- Carries a 7 kg servomotor in front of a cast wall of a robot's elbow, and steadies the belt shaft that the motor drives through that wall.
- Datum: the motor's face, counting toward the wall, on the shaft's axis.
- Motor: 130 mm square flange, 110 mm spigot 4 mm high, four M8 screws on a 145 mm circle. A 28 mm coupling turns from 5 to 54 mm; behind it the shaft is 22 mm thick up to 87 mm, and 20 mm from there to the bearing.
- Wall: machined face at 97 mm, a 52 mm bore through to 109 mm, and four M6 screws on a 68 mm circle that come from the far side.
- A ball bearing 17 x 35 x 10 mm must sit at 99 to 109 mm. Belt pull is up to 500 N at 123 mm.
- The motor's flange stands in an opening from -77 to +89 mm sideways and ±69 mm in height, which should be mostly closed against dust.
- 400 a year.

One piece should hold both the motor and the bearing, so that they stay in line. I make it a flanged tube, sand cast in A356 with one core and milled from both ends.

The flange is 13 mm thick, which gives the M8 screws a through thread of that length. It measures about 157 x 132 mm, more than the motor needs, because it also fills the opening to within 3 to 5 mm. A 110 mm bore, 5 mm deep, centres the motor.

Behind it the tube is about 80 mm across outside and 60 mm inside, so the coupling turns freely in 10 mm walls. At the far end the core narrows to 24 mm and leaves solid metal for the seat and its four M6 threads. A spigot 12 mm long fits the wall's 52 mm bore and holds the bearing in its end, with its middle only 19 mm from that of the belt. A 30 mm relief behind the bearing lets the shoulder touch the outer ring only.

Left as cast, the 24 mm neck would clear the 22 mm shaft by only 1 mm all round. A sand core can shift by that much, and the shaft would then rub. So the 30 mm relief goes 22 mm deep, right through the neck, which leaves 4 mm all round.

The part in FreeCAD (millimetres):

```python
"""Roll motor mount. The motor's face is at z = 0 and the wall lies toward -z, so the brief's 97 mm is z = -97."""

import math
import FreeCAD as App
import Part
from FreeCAD import Vector

X, Y, Z = Vector(1, 0, 0), Vector(0, 1, 0), Vector(0, 0, 1)


def polar(radius, angle):
    return radius * math.cos(math.radians(angle)), radius * math.sin(math.radians(angle))


def bolt_circle(count, pcd, start=0):
    return tuple(polar(pcd / 2, start + k * 360 / count) for k in range(count))


STOCK, DRAFT, LEAD = 3, 1, 0.5
SLIP = 0.04
BOND = 0.03
RELIEF = 22  # behind the bearing's seat, so that the shoulder touches the outer ring only, and on through the cast neck, so that the shaft runs clear
PITCH = {6: 1}
SMALL_SPIGOT, SMALL_PCD, SMALL_SCREW = 110, 145, 8
SPIGOT_H = 4
BULKHEAD = -67
ROLL_MOTOR_X = 30


def spun(outline):
    """Revolves (radius, height) corners about the Z axis."""
    points = [Vector(r, 0, z) for r, z in outline]
    face = Part.Face(Part.makePolygon(points + points[:1]))
    return face.revolve(Vector(0, 0, 0), Z, 360)


def rounded(x0, x1, y0, y1, radius, z):
    """A rectangle with round corners at height z."""
    a0, a1, b0, b1 = x0 + radius, x1 - radius, y0 + radius, y1 - radius
    return Part.Wire([
        Part.makeLine(Vector(a0, y0, z), Vector(a1, y0, z)),
        Part.makeCircle(radius, Vector(a1, b0, z), Z, 270, 360),
        Part.makeLine(Vector(x1, b0, z), Vector(x1, b1, z)),
        Part.makeCircle(radius, Vector(a1, b1, z), Z, 0, 90),
        Part.makeLine(Vector(a1, y1, z), Vector(a0, y1, z)),
        Part.makeCircle(radius, Vector(a0, b1, z), Z, 90, 180),
        Part.makeLine(Vector(x0, b1, z), Vector(x0, b0, z)),
        Part.makeCircle(radius, Vector(a0, b0, z), Z, 180, 270),
    ])


def point_of(d):
    """The length of a drill's point: 140 degrees on the mill."""
    return d / 2 / math.tan(math.radians(70))


MOUNT_LENGTH = ROLL_MOTOR_X - BULKHEAD


def roll_motor_mount_body():
    inset = (STOCK + 13) * math.tan(math.radians(DRAFT))
    plate = Part.makeLoft([
        rounded(-73, 84, -66, 66, 8, STOCK),
        rounded(-73 + inset, 84 - inset, -66 + inset, 66 - inset, 8 - inset, -13),
    ], True, True)
    neck = spun([(0, -12), (48, -12), (42, -20), (40, -MOUNT_LENGTH - STOCK), (29.5, -MOUNT_LENGTH - STOCK), (29, -MOUNT_LENGTH - 12 - STOCK), (0, -MOUNT_LENGTH - 12 - STOCK)])
    return plate.fuse(neck).removeSplitter()


def roll_motor_mount_rooms():
    return spun([(0, 30), (32, 30), (30, -66), (12, -80), (12, -MOUNT_LENGTH - 40), (0, -MOUNT_LENGTH - 40)])


mount = roll_motor_mount_body().cut(roll_motor_mount_rooms())

# The motor's face, its spigot's bore and its tapped holes
mount = mount.cut(Part.makeBox(200, 176, STOCK + 0.5, Vector(-95, -88, 0)))
r = SMALL_SPIGOT / 2
mount = mount.cut(spun([(0, 0), (r + LEAD, 0), (r, -LEAD), (r, -SPIGOT_H - 1), (0, -SPIGOT_H - 1)]))
for x, y in bolt_circle(4, SMALL_PCD, 45):
    mount = mount.cut(Part.makeCylinder(SMALL_SCREW / 2, 14, Vector(x, y, -13.5)))

# The neck's end, with a chamfered spigot
end = -MOUNT_LENGTH - 12
r = (52 - SLIP) / 2
mount = mount.cut(spun([(0, end), (r - LEAD, end), (r, end + LEAD), (r, end + 12), (46, end + 12), (46, end - STOCK - 0.5), (0, end - STOCK - 0.5)]))

r = (35 + BOND) / 2  # bearing 6003
mount = mount.cut(spun([(0, end), (r + LEAD, end), (r, end + LEAD), (r, end + 10), (15, end + 10), (15, end + 10 + RELIEF), (0, end + 10 + RELIEF)]))

# Tapped holes for the mount's screws, two pitches past their tips and drilled two pitches deeper
m, length, grip = 6, 16, 5.5
core = m - PITCH[m]
depth = length - grip + 2 * PITCH[m]
deep = depth + 2 * PITCH[m]
seat = end + 12
hole = spun([(0, seat - 0.5), (m / 2, seat - 0.5), (m / 2, seat + depth), (core / 2, seat + depth), (core / 2, seat + deep), (0, seat + deep + point_of(core))])
for x, y in bolt_circle(4, 68, 45):
    mount = mount.cut(hole.translated(Vector(x, y, 0)))

result = mount
Part.show(result)
```
